Design the turning winding of a 12 V motor that must creep without pulling toward fixed positions. It runs in the gap between a fixed magnet and a steel housing. Distances run forward from its rear end.

- Magnet: 17 mm across, two poles, from 3.6 to 23.6 mm.
- Housing: bore 23 mm. Keep 0.2 to 0.3 mm of air on both sides of the winding.
- Front plate: stands still at 26.1 mm.
- Hub: a disc 17.4 mm across, from 0 to 3 mm, takes the torque to the shaft.
- Commutator: seven risers, 0.8 mm wide, lie flush in the disc's rear face and reach out to a radius of 8.2 mm. Each needs a connection.
- Behind the disc, 1.9 mm is free before the brush gear.
- Duty: 16 mNm at 0.8 A, up to about 5,300 rpm, in air at 0 to 60 °C. 2,000 a year.

Iron teeth would pull toward the magnet's poles, so the winding has no core and must support itself. It is a cup of self-bonding copper wire, wound on a mandrel and baked to size in a die.

The gap is (23 − 17)/2 = 3 mm. With 0.25 mm of air on each side, the wall is 2.5 mm: 17.5 mm inside and 22.5 mm outside. Baking to size matters, because loose wire would soon use up that air.

At 25.5 mm long, the cup stays 0.6 mm off the front plate. It reaches past the magnet at both ends, which leaves room for the wires to turn back and for the glue joint on the disc.

Seven sections match the seven risers. Their wires run in 14 bundles, and the combs that part them leave slits 0.8 mm wide and 4 mm long at mid-length. Seven taps reach in to a radius of 6.5 mm, so each overlaps its riser by 1.7 mm.

At full speed the hoop stress is only 8,900 × 5.6² Pa = 0.28 MPa.

The model, in build123d:

```python
"""Coil. A self-supporting cup of seven lapped hexagonal sections, each tapped to a riser.

A section runs along the shaft in one of the fourteen bundles, and back in the opposite one;
the slanted ends cross in two layers. The slits are left by the mandrel's combs.

Here z = 0 is the cup's front end and z runs rearward; the brief's distances start at z = 25.5,
where the taps lie on the cup's rear end, and run the other way."""

from build123d import *

COIL_D, COIL_BORE, COIL_L, STRAIGHT_L, COMB_W = 22.5, 17.5, 25.5, 4, 0.8
TAP_R, TAP_T = 6.5, 0.5
SEGMENTS = 7
RISER_W = 0.8
LOW = (Align.CENTER, Align.CENTER, Align.MIN)
CUT = Mode.SUBTRACT


def round_step(d, z0, z1, mode=Mode.ADD):
    """A turned diameter, or a bore, from z0 to z1."""
    with Locations((0, 0, z0)):
        Cylinder(d / 2, z1 - z0, align=LOW, mode=mode)


with BuildPart() as p:
    round_step(COIL_D, 0, COIL_L)
    Hole(COIL_BORE / 2)
    with Locations((0, 0, COIL_L / 2)), PolarLocations(COIL_BORE / 2, 2 * SEGMENTS):
        Box(COIL_D / 2, COMB_W, STRAIGHT_L, mode=CUT)
    with Locations((0, 0, COIL_L)), PolarLocations(TAP_R, SEGMENTS):
        Box((COIL_D + COIL_BORE) / 4 - TAP_R, RISER_W, TAP_T, align=(Align.MIN, Align.CENTER, Align.MIN))

result = p.part
```
